This plate closes the bottom of a battery cell's welded aluminium case.
- The case wall is a tube, 173.4 × 71.5 mm outside with 4 mm corners, and 171.8 × 69.9 mm inside with 3.2 mm corners. It stands on the plate and is laser welded to it from the side, about 1 mm deep.
- The plate must centre the tube, hold it square and keep the laser out of the cell.
- The outside is flush with the tube. A 0.1 mm plastic film is folded round the lower edge and must not be cut by it.
- Electrodes weighing about 4 kg stand on the flat upper side, on a plastic spacer.
- Gas may reach 0.8 MPa once before a vent opens; the plate may bulge but not leak.
- Organic electrolyte; 10 million needed a year.

One plate has to do three jobs at its edge: carry the tube, back the weld and spare the film. It is blanked from 1.5 mm aluminium 3003-H14, the tube's weldable family, and then coined.

Coining raises a step 0.45 mm high that enters the tube with 0.02 mm a side. The step squares the tube and stands behind the seam. A 0.3 mm chamfer leads it in. The step's height is only 0.3 of the thickness, which a coining stroke can move. The ledge outside it is 0.82 mm wide and carries the 0.8 mm wall.

The lower edge is rounded to 0.8 mm for the film. At 0.8 MPa the weld sees about 9.6 kN over 480 mm of seam, 25 MPa of plain pull in the wall. The flat plate bulges permanently well before that and bends the seam too, so a burst test has to decide.

CAD program (FreeCAD, mm):

```python
"""Can floor. The coined step enters the can, squares it and backs the seam."""

import FreeCAD as App
import Part
from FreeCAD import Vector

WIDTH = 173.7
DEPTH = 71.7
EDGE = 0.2
FILM = 0.1
CREASE_R = 0.8
CAN_W, CAN_D, CAN_R = WIDTH - 3 * FILM, DEPTH - 2 * FILM, 4
WALL, FLOOR_T = 0.8, 1.5
FLOOR_STEP = 0.45
SEAM_GAP = 0.02  # a side, at the laser seams
STEP_LEAD = 0.3


def can_outline(inset=0, z=0):
    r = max(CAN_R - inset, EDGE)
    # corner centres
    x = CAN_W / 2 - inset - r
    y = CAN_D / 2 - inset - r
    up = Vector(0, 0, 1)
    return Part.Face(Part.Wire([
        Part.makeLine(Vector(-x, -y - r, z), Vector(x, -y - r, z)),
        Part.makeCircle(r, Vector(x, -y, z), up, 270, 360),
        Part.makeLine(Vector(x + r, -y, z), Vector(x + r, y, z)),
        Part.makeCircle(r, Vector(x, y, z), up, 0, 90),
        Part.makeLine(Vector(x, y + r, z), Vector(-x, y + r, z)),
        Part.makeCircle(r, Vector(-x, y, z), up, 90, 180),
        Part.makeLine(Vector(-x - r, y, z), Vector(-x - r, -y, z)),
        Part.makeCircle(r, Vector(-x, -y, z), up, 180, 270),
    ]))


def can_form(inset, height):
    """The can's outside with its round lower edge, set in by inset."""
    form = can_outline(inset, inset).extrude(Vector(0, 0, height))
    lower = [e for e in form.Edges if e.CenterOfMass.z < inset + 1e-4]
    return form.makeFillet(CREASE_R - inset, lower)


step = can_outline(WALL + SEAM_GAP, FLOOR_T - FLOOR_STEP).extrude(Vector(0, 0, FLOOR_STEP))
step = step.makeChamfer(STEP_LEAD, [e for e in step.Edges if e.CenterOfMass.z > FLOOR_T - 1e-4])
floor = can_form(0, FLOOR_T - FLOOR_STEP).fuse(step).removeSplitter()

result = floor
Part.show(result)
```
